Four air lanes run in the seam between two flat plates of a vacuum ejector's valve unit, and this part keeps them apart. Datum: front end, mid-width; x back. The upper plate's lanes are 1.2 mm wide: supply (10.4, 0) to (49.6, 0); pilot one (7.4, 0), (8.9, −2.4), (28, −2.4); pilot two (52.6, 0), (51.1, −2.4), (44, −2.4); exhaust (4.4, 0), (5.9, 2.4), (54.1, 2.4), (55.6, 0), with a branch (50.6, 2.4) to (50.6, 4.6). A pocket 1.1 mm deep, reaching 1.1 mm beyond the lanes, faces the plain lower plate, whose 1.2 mm holes meet the lanes at (36, 0), (50.6, 4.6), (28, −2.4) and (44, −2.4). The upper plate is fitted pocket down. Supply at 0.7 MPa can stand beside a vented lane. Oil-free air, 5 to 50 °C. One per unit, 20,000 a year.

The hard case is full supply pressure beside a vented lane: 0.7 MPa × 1.1 mm pushes sideways with 0.77 N on every millimetre of seal. Separate thin ribs could be pushed aside. So a 0.8 mm carrier runs on under the lanes and ties all the ribs together, open only at the four 1.2 mm holes.

It is moulded in NBR, with ribs on both faces, 1.4 mm thick overall. The 1.1 mm pocket squeezes them by 0.3 mm, or 21%.

Lanes 2.4 mm apart leave only 1.2 mm of land between them, so neighbours share one rib 0.9 mm wide. Elsewhere the ribs are 0.7 mm wide. All start 0.15 mm from the lane's edge, so they press on the land.

The outline stays 0.1 mm inside the pocket, which gives the rubber room to bulge. Twelve small pips on the edge stand 0.25 mm out and grip the pocket wall, so the gasket stays in when the plate is fitted face down.

The part in FreeCAD (millimetres):

```python
"""Plate gasket. The carrier runs on under the lanes, so that pressure cannot push the ribs between them aside."""

import math
import FreeCAD as App
import Part
from FreeCAD import Vector

BODY_L = 60
CARRIER_T = 0.8
BEAD = 1
BULGE = 0.1
PLATE_GASKET_T = 1.4
RELEASE_X, SUPPLY_X = 28, 44
VENT = (50.6, 4.6)
PILOT_FEED = (36, 0)
LANE_W = 1.2
LANE_Y = 2.4
PILOT_X = 2
PAD_X = 5.4
PORT_PITCH = 3
PADS = [PILOT_X + PAD_X, BODY_L - PILOT_X - PAD_X]
LANES = [(LANE_W, way) for way in (
    [(PADS[0] + PORT_PITCH, 0), (PADS[1] - PORT_PITCH, 0)],  # supply to both pilots
    [(PADS[0], 0), (PADS[0] + 1.5, -LANE_Y), (RELEASE_X, -LANE_Y)],  # release pilot to its piston
    [(PADS[1], 0), (PADS[1] - 1.5, -LANE_Y), (SUPPLY_X, -LANE_Y)],  # supply pilot to its piston
    [(PADS[0] - PORT_PITCH, 0), (PADS[0] - 1.5, LANE_Y), (PADS[1] + 1.5, LANE_Y), (PADS[1] + PORT_PITCH, 0)],  # exhaust
    [(VENT[0], LANE_Y), VENT])]
LANE_HOLES = [PILOT_FEED, VENT, (RELEASE_X, -LANE_Y), (SUPPLY_X, -LANE_Y)]


def slot(a, b, r, height):
    """A round-ended bar from a to b, centred on z = 0."""
    a, b = Vector(a[0], a[1], -height / 2), Vector(b[0], b[1], -height / 2)
    along = (b - a) * (r / (b - a).Length)
    side = Vector(-along.y, along.x, 0)
    wire = Part.Wire([
        Part.LineSegment(a - side, b - side).toShape(),
        Part.Arc(b - side, b + along, b + side).toShape(),
        Part.LineSegment(b + side, a + side).toShape(),
        Part.Arc(a + side, a - along, a - side).toShape()])
    return Part.Face(wire).extrude(Vector(0, 0, height))


def tracks(ways, height, grow=0):
    """Round-ended passages as a solid, wider by grow on each side."""
    bars = []
    for width, way in ways:
        r = width / 2 + grow
        if len(way) == 1:
            bars.append(Part.makeCylinder(r, height, Vector(way[0][0], way[0][1], -height / 2)))
        for a, b in zip(way, way[1:]):
            bars.append(slot(a, b, r, height))
    return bars[0].multiFuse(bars[1:]).removeSplitter()


def stations(wire, at, count):
    """Evenly spaced points on a closed wire of lines and arcs, the first half a step from the corner at."""
    edges = list(wire.Edges)
    step = wire.Length / count
    ahead = step / 2
    points = []
    while edges:
        gaps = [min((v.Point - at).Length for v in e.Vertexes) for e in edges]
        edge = edges.pop(gaps.index(min(gaps)))
        first, last = edge.ParameterRange
        if (edge.valueAt(last) - at).Length < (edge.valueAt(first) - at).Length:
            first, last = last, first
        while ahead < edge.Length:
            points.append(edge.valueAt(first + (last - first) * ahead / edge.Length))
            ahead += step
        ahead -= edge.Length
        at = edge.valueAt(last)
    return points


ways = LANES + [(0, [(x, 0) for x in PADS])]
thickness = PLATE_GASKET_T
holes = [(LANE_W, [at]) for at in LANE_HOLES]
pips = 12

outline = tracks(ways, CARRIER_T, BEAD)
underside = min(outline.Faces, key=lambda f: f.CenterOfMass.z)
# the pips are spaced from where the release lane's slanted side runs into the round of its bend
r = LANE_W / 2 + BEAD
slant = math.hypot(1.5, LANE_Y)
corner = Vector(PADS[0] + 1.5 - r * LANE_Y / slant, -LANE_Y - r * 1.5 / slant, -CARRIER_T / 2)
carrier = outline.multiFuse([
    Part.makeCylinder(2.5 * BULGE, CARRIER_T, at)
    for at in stations(underside.OuterWire, corner, pips)])
carrier = carrier.cut(tracks(holes, CARRIER_T)).removeSplitter()

passages = [way for way in ways if way[0]]
ribs = tracks(passages, thickness, BEAD - 0.15).cut(tracks(passages, thickness, 0.15))

result = carrier.fuse(ribs).removeSplitter()
Part.show(result)
```
